Each front lift motor of our drone stands on the end of a carbon boom. Design what holds the motor and its controller there, with little drag in forward flight. Datum: boom axis under the motor's centre; x right, y forward, z up.

The boom is 24.95 outside, ends at y = 27 and may not be cut under the motor. The motor comes on a plate 42 × 54 × 2.5, corners R4, underside at z = 13, with M3 screws at x = ±15, y = ±23. It pushes up with 60 N and twists with 1.4 N m about z. Its blades sweep above z = 35. Its own four M3 screws, on a 25 circle, have their heads under the plate, 5.7 across and 1.7 high.

The controller, 22 × 38 × 10, hangs with its top at z = -14, centred at x = 8, on M3 screws at x = 15, y = ±23. It must come off downward and needs moving air. Supply leads leave the boom's underside through a slot 16 × 13 at y = -43. Their plug, 11 wide, 7 high and 12 long, stands on the controller's rear end at x = 3. Three phase leads rise past the boom at x = -17.

Rain. 80 a year.

The mount is a streamlined body with a boom and a controller inside and a motor on top, so I print it in PA12 as a hollow fairing with a 1.2 mm wall. It is 50 mm wide and runs from y = -88 to a rounded front at y = 54.

The boom passes whole under the motor into a 25.3 mm bore, bonded in an 18 mm seat at the rear and in a cradle under the motor, which holds its last 58 mm. That length takes the 1.4 N m.

Four 9 mm pillars with M3 inserts carry the plate, 60 / 4 = 15 N each in thrust. Two cross webs and two side ledges support its edges. The ledges are notched for the phase leads.

Below, an open bay takes the controller on two more inserts, so it drops out without disturbing the motor and sits in the airflow. The bay runs back to the end of the boom's slot, which leaves room for the supply leads and their plug.

CAD program (CadQuery, mm):

```python
"""Front motor mount. x runs right, y forward; the places of controller, supply plug and boom slot are given half a turn round, with x left and y aft."""

import math
import cadquery as cq

GLUE = 0.4  # bond line, on a diameter
GAP = 0.3  # room round what drops into a printed piece
INSERT_LENGTH = {3: 4, 4: 6}
BOOM_D = 25
BOOM_PLAY = 0.05
FRONT_MOUNT_ROWS = [(-88, 14.5, -14.5, 14.5, 2), (-66, 17, -17, 15.5, 2.2), (-35, 23.5, -23, 15.5, (3.5, 3)), (0, 25, -24, 15.5, (6, 4)), (16, 25, -23, 15.5, (6, 4)), (54, 24.5, -22, 15.5, (5, 3.5))]
MOUNT_DOME, MOUNT_WALL, MOUNT_SEAT, MOUNT_PILLAR, MOUNT_WEB = 26, 1.2, 18, 9, 4  # the mount is bonded to its boom at its rear end and in a cradle under the motor
MOUNT_LEDGE, MOUNT_NOTCH = 2, (39, 14)  # the ledges under the motor plate, and the phase leads' way through them
MOTOR_PLATE, MOTOR_PLATE_R, MOTOR_PLATE_SCREWS, MOTOR_PLATE_Z = (42, 54, 2.5), 4, (30, 46), 13
MOTOR_Z = MOTOR_PLATE_Z + MOTOR_PLATE[2]
LIFT_ESC_TOP = -14
SUPPLY_PLUG = (11, 7, 12)
SUPPLY_PLUG_X = -3
BOOM_SLOT, BOOM_SLOT_Y = (16, 13), 43  # where the controller's leads leave the boom
LIFT_MOTOR = dict(can=46, circle=25)


def level(z):
    return cq.Workplane("XY").workplane(offset=z)


def pairwise(items):
    return list(zip(items, items[1:]))


def outline(y, half, z0, z1, above, below, mid):
    """A rounded outline across y. Fullness 2 is an ellipse, 6 nearly square."""
    edges = []
    for high, power in ((z1 - mid, above), (z0 - mid, below)):
        turns = [k * math.pi / 400 for k in range(401)]
        fine = [cq.Vector(half * math.copysign(abs(math.cos(t)) ** (2 / power), math.cos(t)), y, mid + high * (math.sin(t) ** (2 / power) if 0 < k < 400 else 0)) for k, t in enumerate(turns)]
        run = [0]
        for a, b in pairwise(fine):
            run.append(run[-1] + (b - a).Length)
        points = [fine[0]]
        for k in range(1, 12):
            s = run[-1] * k / 12
            i = sum(d <= s for d in run) - 1
            points.append(fine[i] + (fine[i + 1] - fine[i]) * ((s - run[i]) / (run[i + 1] - run[i])))
        points.append(fine[-1])
        ways = [cq.Vector(0, 0, math.copysign(run[-1] / 12, way * high)) for way in (1, -1)]
        edges.append(cq.Edge.makeSpline(points, tangents=ways, parameters=list(range(13)), scale=False))
    return cq.Wire.assembleEdges(edges)


def evened(rows, count):
    """Rows at even steps, on curves that pass through the given ones and never overshoot them."""
    steps = [math.hypot(b[0] - a[0], max(abs(v - u) for u, v in zip(a[1:4], b[1:4]))) for a, b in pairwise(rows)]
    rates = [[(v - u) / h for u, v in zip(a, b)] for (a, b), h in zip(pairwise(rows), steps)]
    slopes = [rates[0], *([2 * p * q / (p + q) if p * q > 0 else 0 for p, q in zip(a, b)] for a, b in pairwise(rates)), rates[-1]]
    out = []
    for i in range(count):
        s, k = i * sum(steps) / (count - 1), 0
        while k < len(steps) - 1 and s > steps[k]:
            s, k = s - steps[k], k + 1
        t, h = s / steps[k], steps[k]
        out.append([(1 + 2 * t) * (1 - t) ** 2 * a + t * (1 - t) ** 2 * h * p + t * t * (3 - 2 * t) * b + t * t * (t - 1) * h * q for a, b, p, q in zip(rows[k], rows[k + 1], slopes[k], slopes[k + 1])])
    return out


def streamlined(rows, mid, dome, inset=0, count=20):
    """A smooth solid along y through rows (y, half width, bottom, top, fullness), widest at the height mid. dome rounds its front; inset gives the room inside a wall."""
    rows = [(*r[:4], *(r[4] if isinstance(r[4], tuple) else (r[4], r[4]))) for r in rows]
    near = [(rows[max(k - 1, 0)], rows[min(k + 1, len(rows) - 1)]) for k in range(len(rows))]
    walls = [[inset * math.hypot(1, (b[i] - a[i]) / (b[0] - a[0])) for i in (1, 2, 3)] for a, b in near]
    rows = [(r[0], r[1] - w[0], r[2] + w[1], r[3] - w[2], *r[4:]) for r, w in zip(rows, walls)]
    y, half, z0, z1, *full = rows.pop()
    rows += [(y - dome + (dome - inset) * math.sqrt(1 - f * f), half * f, mid + (z0 - mid) * f, mid + (z1 - mid) * f, *(2 + (n - 2) * f for n in full)) for f in (1, 0.93, 0.8, 0.6, 0.4, 0.2, 0.08)]
    return cq.Workplane(obj=cq.Solid.makeLoft([outline(*r, mid) for r in evened(rows, count)]))


rows = FRONT_MOUNT_ROWS
(width, length, _), (y0, y1) = MOTOR_PLATE, (rows[0][0], rows[-1][0])
screw_x, screw_y = MOTOR_PLATE_SCREWS

cradle = cq.Workplane("XZ").circle((BOOM_D + GLUE) / 2 + MOUNT_WALL).extrude(length / 2 + MOUNT_WEB, both=True)
webs = level(-4).rarray(1, length + MOUNT_WEB - 1, 1, 2).rect(60, MOUNT_WEB + 1).extrude(34)
pillars = cq.Workplane("XY").rarray(screw_x, screw_y, 2, 2).circle(MOUNT_PILLAR / 2).extrude(30, both=True)
ledge_width = 30 - screw_x / 2
ledges = (
    level(MOTOR_PLATE_Z - MOUNT_LEDGE)
    .rarray(screw_x + ledge_width, 1, 2, 1)
    .rect(ledge_width, length)
    .extrude(30 - MOTOR_PLATE_Z + MOUNT_LEDGE)
)
room = (
    streamlined(rows, 0, MOUNT_DOME, MOUNT_WALL)
    .intersect(
        cq.Workplane("XY", origin=(0, y0 + MOUNT_SEAT, 0))
        .box(60, y1 - y0 - MOUNT_SEAT, 60, centered=(True, False, True))
    )
    .cut(cradle)
    .cut(webs)
    .cut(pillars)
    .cut(ledges)
)

# A blind seat for the bonded boom, with a lead-in.
r = (BOOM_D - 2 * BOOM_PLAY + GLUE) / 2
bore = (
    cq.Workplane("XY")
    .polyline([(0, y0 - 1), (r + 0.5, y0 - 1), (r + 0.5, y0), (r, y0 + 0.5), (r, length / 2), (0, length / 2)])
    .close()
    .revolve(360, (0, 0, 0), (0, 1, 0))
)

plate = level(MOTOR_PLATE_Z).rect(width + 2 * GAP, length + 2 * GAP).extrude(10).edges("|Z").fillet(MOTOR_PLATE_R)
notch = level(MOTOR_PLATE_Z).rect(*MOUNT_NOTCH).extrude(-2 * MOUNT_LEDGE).edges("|Z").fillet(2)
controller = level(LIFT_ESC_TOP).rect(width - 2, length + 2).extrude(-20).edges("|Z").fillet(MOTOR_PLATE_R)
leads = (
    level(LIFT_ESC_TOP)
    .center(-SUPPLY_PLUG_X / 2, -length / 2)
    .rect(SUPPLY_PLUG[0] + 8, 2 * BOOM_SLOT_Y + BOOM_SLOT[0] - length)
    .extrude(-20)
    .edges("|Z")
    .fillet(MOTOR_PLATE_R)
)

insert_d, insert_depth = 3 + 1, INSERT_LENGTH[3] + 2.5
plate_inserts = level(MOTOR_PLATE_Z).rarray(screw_x, screw_y, 2, 2).circle(insert_d / 2).extrude(-insert_depth)
controller_inserts = (
    level(LIFT_ESC_TOP)
    .pushPoints([(screw_x / 2, screw_y / 2), (screw_x / 2, -screw_y / 2)])
    .circle(insert_d / 2)
    .extrude(insert_depth)
)

result = (
    streamlined(rows, 0, MOUNT_DOME)
    .cut(room)
    .cut(bore)
    .cut(plate)
    # for the motor and the heads of its screws
    .cut(level(7).rect(18, length + 2 * GAP).extrude(13))
    .cut(level(7).circle((LIFT_MOTOR["circle"] + 8) / 2).extrude(13))
    .cut(level(MOTOR_Z).circle((LIFT_MOTOR["can"] + 2) / 2).extrude(20 - MOTOR_Z))
    .cut(notch)
    .cut(controller.union(leads))
    .cut(plate_inserts)
    .cut(controller_inserts)
)
```
